Inside a sprung spectacle hinge, this part links the hinge screw to the spring. From the screw's axis, running back along the temple, the housing has a slot 1.23 mm high from 1.9 to 4.6 mm, then a pocket 2.1 mm high to 14.4 mm. Both are 2.75 mm deep, starting 1.9 mm outward of the axis, where the temple closes them. Between 2.7 and 4.6 mm the slot is 0.6 mm deeper.

The spring, 2 mm in diameter, lies 0.2 mm outward of the axis. It bears on the pocket's front wall and must be 8.5 mm long when open. It pushes with up to 10.4 N. The part travels 0.74 mm forward and must stop there. It turns on a 1.4 mm screw between ears 1.2 mm apart, and takes 125 N·mm up or down from the temple. 100,000 a year.

The neck between eye and slot takes the temple's load. It is 2.0 mm deep and 1.18 mm thick, so 125 N·mm over 0.47 mm³ gives 266 MPa. The back behind it is weaker. As the temple tilts, the heel catches in the pocket before the slot's rear end catches the part, and bears 125 / 11.2 = 11.2 N. At the back's front end, 8.65 mm ahead, that makes 97 N·mm over 0.139 mm³, or about 690 MPa, and the spring's pull adds up to 220 MPa. That calls for hardened stainless 420, which yields at about 1200 MPa. The shape is metal injection moulded; the eye is then drilled and countersunk, and both faces are ground, which keeps the play between the ears to 0.02 mm.

The eye has a 1.6 mm radius and a 1.45 mm hole. Behind the neck, a 0.6 mm back runs along the spring's outer side to a heel 1 mm long, whose front face stands 8.5 mm from the pocket's front wall.

A tooth 0.6 mm deep drops into the deeper part of the slot. Its front meets the wall after 0.74 mm and ends the travel. At its rear it has only 0.15 mm, so with the screw out the eye stays almost in line, and the countersink helps the screw to find it.

The part in FreeCAD (millimetres):

```python
"""Slider. Its eye turns on the hinge screw; the spring pushes its heel back and so holds the housing against the ears.

Its back covers the spring, and its tooth ends the travel both ways. With stock, it is the moulded blank."""

from math import cos, radians, sin
import FreeCAD as App
import Part
from FreeCAD import Vector

STRIP_T = 1.2
PIVOT_HOLE = 1.45
LEAD_IN = 0.15
HINGE_IN = 1.9
CAM_FLAT = 1.9
EYE_R = 1.6
NECK_Y = 1.2
EAR_GAP = 1.2
EAR_PLAY, SLIDE_PLAY = 0.02, 0.05
POCKET_W = 2.75
POCKET_H = 2.1
NOSE_WALL = 0.8
RECESS = 0.6
SLIDER_BACK, HEEL_L, SLIDER_R, SETBACK = 0.6, 1, 0.2, 0.15  # off the frame the slider rests SETBACK further in
SPRING_X = 4.6
SPRING_FITTED = 8.5
SPREAD = 15
TRAVEL = (HINGE_IN + STRIP_T) * sin(radians(SPREAD)) - CAM_FLAT * (1 - cos(radians(SPREAD)))
EYE_T = EAR_GAP - EAR_PLAY
POCKET_FLOOR, STOP_X = HINGE_IN - POCKET_W, CAM_FLAT + NOSE_WALL
stock = 0

inner, outer, heel = POCKET_FLOOR + SLIDE_PLAY / 2, HINGE_IN - SLIDE_PLAY / 2, SPRING_X + SPRING_FITTED
tooth, shoulder, back = STOP_X + TRAVEL, SPRING_X - SETBACK, outer - SLIDER_BACK
thickness = EYE_T + 2 * stock
heel_h = POCKET_H - SLIDE_PLAY + 2 * stock
base = Vector(0, 0, -thickness / 2)

plan = [(0, inner), (tooth, inner), (tooth, inner - RECESS), (shoulder, inner - RECESS), (shoulder, back),
        (heel, back), (heel, outer), (STOP_X, outer), (STOP_X, NECK_Y), (0, NECK_Y), (0, inner)]
outline = Part.makePolygon([Vector(x, y, -thickness / 2) for x, y in plan])
slider = Part.Face(outline).extrude(Vector(0, 0, thickness))

corners = [Vector(shoulder, back, 0), Vector(STOP_X, NECK_Y, 0)]
slider = slider.makeFillet(SLIDER_R, [e for e in slider.Edges
                                      if any(e.CenterOfMass.distanceToPoint(c) < 1e-4 for c in corners)])

eye = Part.makeCylinder(EYE_R, thickness, base)
heel_block = Part.makeBox(HEEL_L, outer - inner, heel_h, Vector(heel, inner, -heel_h / 2))
slider = slider.multiFuse([eye, heel_block]).removeSplitter()

if not stock:
    slider = slider.cut(Part.makeCylinder(PIVOT_HOLE / 2, thickness, base))
    rims = [e for e in slider.Edges
            if isinstance(e.Curve, Part.Circle) and abs(e.Curve.Radius - PIVOT_HOLE / 2) < 1e-4]
    slider = slider.makeChamfer(LEAD_IN, rims)

result = slider
Part.show(result)
```
